Design the earth contact of a 16 A coupler.
- Datum: the coupler's mouth; z runs back, sleeve axis 8.75 mm off the coupler's axis.
- It takes a 7 mm pin that reaches z 38 at most. The live contacts begin at z 19.5; earth must touch at least 2.5 mm sooner.
- Insulator bore: 9.2 mm from z 9.5, and at least 9.1 mm back to z 66. Between z 37.0 and 38.7 it widens to 11.2 mm, with a flat 4.9 mm from the axis on the outward side.
- A spring band, 8 mm wide and 0.25 mm thick, clips round the front end and supplies the contact pressure.
- Rear: a 1.5 mm² core in a 2 mm ferrule, clamped by an M3 x 6 pan-head screw from outside at z 62. The cover turns past at radius 16.9 from the coupler's axis.
- Pull or push: up to 150 N.
- Quantity: 20,000 a year.

The sleeve must spring at one end and hold a thread at the other. I turn it from C360 brass, which cuts and taps cleanly, and plate it with nickel.

It is 9 mm across and runs from z 10 to 66, so earth leads by 9.5 mm. The bore is 7.1 mm and ends at z 40, 2 mm beyond the longest pin. Two crossed 0.6 mm slits, 26.5 mm deep, make four long fingers. A groove 0.25 mm deep takes the band, and a low ramped lip keeps it on.

The slits stop before the collar, which is 11 mm across and 1.5 mm thick. It takes push and pull, and its flat sets the terminal's angle.

The wire hole is 3.4 mm, offset 1 mm inward. That leaves 2.8 mm of brass for the screw: over five turns of M3. The hole is wider than the screw, so the thread runs out freely. A flat 1 mm deep lets hole and screw sit that much further in, so the head clears the cover by 1.3 mm instead of 0.3.

The model, in FreeCAD:

```python
"""Earth sleeve, about its own axis. Its front end, here z = 0, lies at z 10 from the coupler's mouth; +x points outward."""

import math
import FreeCAD as App
import Part
from FreeCAD import Vector

LINE_PIN, EARTH_PIN, PIN_REACH = 5, 7, 38  # the mating pins end at PIN_REACH at most
EARTH_START = 10
SLEEVE_WALL, SLEEVE_END, PIN_PLAY, SLIT_W, SLIT_END = 1, 66, 0.1, 0.6, 36.5
STOP_Z, STOP_L, STOP_H, STOP_FLAT = 37.1, 1.5, 1, 0.3  # the collar that lies where the insulator's bore widens
BORE_END, DRILL_PAST = PIN_REACH + 2, 0.6
BAND_Z = 1.5
BAND_W = 8
BAND_T = 0.25
MOUTH_CHAMFER, LIP_DROP, LIP_RAMP = 0.3, 0.13, 0.6
WIRE_HOLE, WIRE_DEPTH = 3.4, 9  # pillar terminal for 1 to 2.5 mm2
TERMINAL_Z = 62
TERMINAL_D = 3
TERMINAL_WALL = 2.8
HEAD_ROOM = 6.2
TERMINAL_FACE = LINE_PIN / 2 + SLEEVE_WALL  # from a sleeve's axis to the brass under its screw's head
WIRE_X = TERMINAL_FACE - TERMINAL_WALL - WIRE_HOLE / 2  # and to the middle of its wire hole


def revolved(*points):
    """A solid about z from (r, z) corners."""
    corners = [Vector(x, 0, z) for x, z in points]
    profile = Part.Face(Part.makePolygon(corners + corners[:1]))
    return profile.revolve(Vector(0, 0, 0), Vector(0, 0, 1), 360)


def collar(pin):
    """Of a sleeve. Its flat keeps the terminal facing outward."""
    r = pin / 2 + SLEEVE_WALL
    disc = Part.makeCylinder(r + STOP_H, STOP_L, Vector(0, 0, STOP_Z))
    flat = Part.makeBox(2 * STOP_H, 4 * r, STOP_L + 2, Vector(r + STOP_FLAT, -2 * r, STOP_Z - 1))
    return disc.cut(flat)


pin = EARTH_PIN
start = EARTH_START

r, length = pin / 2 + SLEEVE_WALL, SLEEVE_END - start
bore, depth = (pin + PIN_PLAY) / 2, BORE_END - start
point = depth + DRILL_PAST + (bore - 0.1) / math.tan(math.radians(70))

body = revolved(
    (0, 0), (r - BAND_T, 0), (r - LIP_DROP, LIP_RAMP), (r - LIP_DROP, BAND_Z - 0.1),
    (r - BAND_T, BAND_Z - 0.1), (r - BAND_T, BAND_Z + BAND_W + 0.1),
    (r, BAND_Z + BAND_W + 0.1), (r, length), (0, length),
).fuse(collar(pin).translated(Vector(0, 0, -start)))

body = body.cut(revolved(
    (0, 0), (bore + MOUTH_CHAMFER, 0), (bore, MOUTH_CHAMFER), (bore, depth),
    (bore - 0.1, depth), (bore - 0.1, depth + DRILL_PAST), (0, point),
))

slit = Part.makeBox(2 * r + 1, SLIT_W, SLIT_END - start, Vector(-r - 0.5, -SLIT_W / 2, 0))
body = body.cut(slit).cut(slit.rotated(Vector(0, 0, 0), Vector(0, 0, 1), 90))

# a flat sinks the screw, so that the cover turns clear of its head
body = body.cut(
    Part.makeBox(r, 2 * r, WIRE_DEPTH, Vector(TERMINAL_FACE, -r, TERMINAL_Z - HEAD_ROOM / 2 - start))
)

body = body.cut(
    Part.makeCylinder(WIRE_HOLE / 2, WIRE_DEPTH, Vector(WIRE_X, 0, length - WIRE_DEPTH))
)

# the screw runs out into the wider wire hole
body = body.cut(
    Part.makeCylinder(TERMINAL_D / 2, 2 * r, Vector(WIRE_X, 0, TERMINAL_Z - start), Vector(1, 0, 0))
)

result = body.removeSplitter()
Part.show(result)
```
